Two lengthwise members, left and right, form the backbone of a 130 kg floor robot; 40 are needed a year, for damp indoor floors. Measured from the floor, the centre plane and the mid-length drive axle, each joins castor plates (tops 134 mm high, starting 238 mm from the axle), holds a 12 mm pivot pin 140 mm from the axle at 62.5 mm height, and lets a 62 mm square gearbox pass at axle height and swing 17 mm up and down; above the gearbox's arm, 173 mm out, it takes a 35 mm spring dropped in from above the axle and M6 stop studs 78 and 202 mm from it, and a cover floor rests on it at 164 mm, held by M4 screws 207 mm out, 75 and 235 mm each way from the axle. Two M6 screws in clinch nuts, 28 mm each side of the axle, draw down the spring's cap, and a 5 mm hanger for the pin's outer end, 207 mm out, is welded beneath, with a 24 mm tab let into the member. A battery drawer needs the space within 136 mm of the centre plane, a 20 mm cable hole is needed 38 mm from the axle at 138 mm height, and the worst load is 880 N at mid-length on supports 746 mm apart.

The member has to be an upright wall beside the drawer and a shelf above the swinging arm. One angle of 4 mm mild steel S235 does both: laser-cut, with a single bend, and weldable to the castor plates. Once welded, it is powder-coated against the damp, with the pin's hole and the threads masked.

The web stands 137 mm from the centre plane, and the flange reaches 222 mm with its top at 164 mm. An arch 78 mm wide and 118 mm high above the floor clears the gearbox at both ends of its swing. A 38 mm hole in the flange lets the spring drop in.

The flange stops 256 mm from the axle; a lower rib runs on over each castor plate to 316 mm, giving a long weld.

The weakest section runs through the cable hole, 35 mm from the axle: 440 N × 338 mm / 1,490 mm³ = 100 MPa, against a yield of 235 MPa.

Holes are repeated at both ends, so one piece, turned end for end, serves left and right.

The model, in FreeCAD:

```python
"""Side beam. Drawn for the right; its holes stand at both ends, so that it serves the left too.
z = 0 is the web's lower edge, 35 mm above the floor."""

import math

import FreeCAD as App
import Part
from FreeCAD import Vector

FLANK_Y = 256
SKIRT_Z = 35
CHASSIS_Z = 164
SEAM = 0.3
BEAM_T, BEAM_X, FLANGE_X, BEAM_Y, RIB_Z = 4, 137, 222, 316, 155
SHELF_Y = 238
SHELF_T = 6
ARCH_W, ARCH_Z, LOOM_Y, LOOM_Z, LOOM_HOLE = 78, 118, 38, 138, 20
LEDGE_X, LEDGE_YS = 207, (-235, -75, 75, 235)
CASTOR_H = 128
SHELF_TOP = CASTOR_H + SHELF_T
WHEEL_D = 125
AXLE_Z = WHEEL_D / 2
CHEEK_T = 5
INNER_CHEEK_X = 146
OUTER_CHEEK_X = 195
ROCKER_X = (INNER_CHEEK_X + OUTER_CHEEK_X + CHEEK_T) / 2
PIVOT_Y = -140
PIVOT_D = 12
HANGER_X = 207
HANGER_TAB = (24, 3)
SPRING_HOLE = 38
SPRING_SCREW_Y = 28
BUFFER_YS = (PIVOT_Y + 62, PIVOT_Y - 62)
CLEAR = {3: 3.4, 4: 4.5, 5: 5.5, 6: 6.6, 8: 9}
CLINCH = {4: (5.4, 7.9, 2), 6: (8.7, 11, 4)}  # clinch nuts: hole, body, height
SIDES = (-1, 1)  # left and right, or front and rear
X, Z = Vector(1, 0, 0), Vector(0, 0, 1)


def folded(top, thickness):
    """The section of the folded sheet, at the beam's end: the bend's inside radius is the sheet's thickness."""
    bend_x, bend_z = BEAM_X + 2 * thickness, top - 2 * thickness

    def point(x, z):
        return Vector(x, -BEAM_Y, z)

    def bend(radius):
        reach = radius * math.sqrt(0.5)
        return Part.Arc(
            point(bend_x, bend_z + radius),
            point(bend_x - reach, bend_z + reach),
            point(bend_x - radius, bend_z),
        ).toShape()

    return Part.Face(Part.Wire([
        Part.makeLine(point(FLANGE_X, top), point(bend_x, top)),
        bend(2 * thickness),
        Part.makeLine(point(BEAM_X, bend_z), point(BEAM_X, 0)),
        Part.makeLine(point(BEAM_X, 0), point(BEAM_X + thickness, 0)),
        Part.makeLine(point(BEAM_X + thickness, 0), point(BEAM_X + thickness, bend_z)),
        bend(thickness),
        Part.makeLine(point(bend_x, top - thickness), point(FLANGE_X, top - thickness)),
        Part.makeLine(point(FLANGE_X, top - thickness), point(FLANGE_X, top)),
    ]))


def drills(places, diameter, axis=Z, depth=10):
    """Round bars along the axis at each place, reaching depth both ways: they cut holes through thin walls."""
    return [Part.makeCylinder(diameter / 2, 2 * depth, Vector(*place) - axis * depth, axis) for place in places]


top = CHASSIS_Z - SKIRT_Z
beam = folded(top, BEAM_T).extrude(Vector(0, 2 * BEAM_Y, 0))

waste = []
for end in SIDES:
    # no flange beyond here
    waste.append(Part.makeBox(2 * FLANGE_X, 200, 50, Vector(0, end * (FLANK_Y + 100) - 100, RIB_Z - SKIRT_Z)))
    # a rib runs on over each castor shelf
    waste.append(Part.makeBox(2 * FLANGE_X, 200, 200, Vector(0, end * (SHELF_Y + 100) - 100, SHELF_TOP - SKIRT_Z - 200)))
# the gearbox swings in this arch
arch_h = ARCH_Z - SKIRT_Z
arch = Part.makeBox(2 * FLANGE_X, ARCH_W, 2 * arch_h, Vector(0, -ARCH_W / 2, -arch_h))
waste.append(arch.makeFillet(5, [e for e in arch.Edges if e.BoundBox.XLength > FLANGE_X]))

waste += drills([(BEAM_X, end * LOOM_Y, LOOM_Z - SKIRT_Z) for end in SIDES], LOOM_HOLE, X)
waste += drills([(BEAM_X, end * PIVOT_Y, AXLE_Z - SKIRT_Z) for end in SIDES], PIVOT_D, X)
waste += drills([(ROCKER_X, end * y, top) for end in SIDES for y in BUFFER_YS], CLEAR[6])
waste += drills([(ROCKER_X, 0, top)], SPRING_HOLE)
waste += drills([(ROCKER_X, end * SPRING_SCREW_Y, top) for end in SIDES], CLINCH[6][0])
waste += drills([(LEDGE_X, y, top) for y in LEDGE_YS], 4)  # M4
for end in SIDES:  # for the hanger's tab
    slot_x, slot_y, slot_z = CHEEK_T + SEAM, HANGER_TAB[0] + SEAM, 3 * BEAM_T
    corner = Vector(HANGER_X + CHEEK_T / 2 - slot_x / 2, end * PIVOT_Y - slot_y / 2, top - slot_z / 2)
    waste.append(Part.makeBox(slot_x, slot_y, slot_z, corner))

result = beam.cut(waste).removeSplitter()
Part.show(result)
```
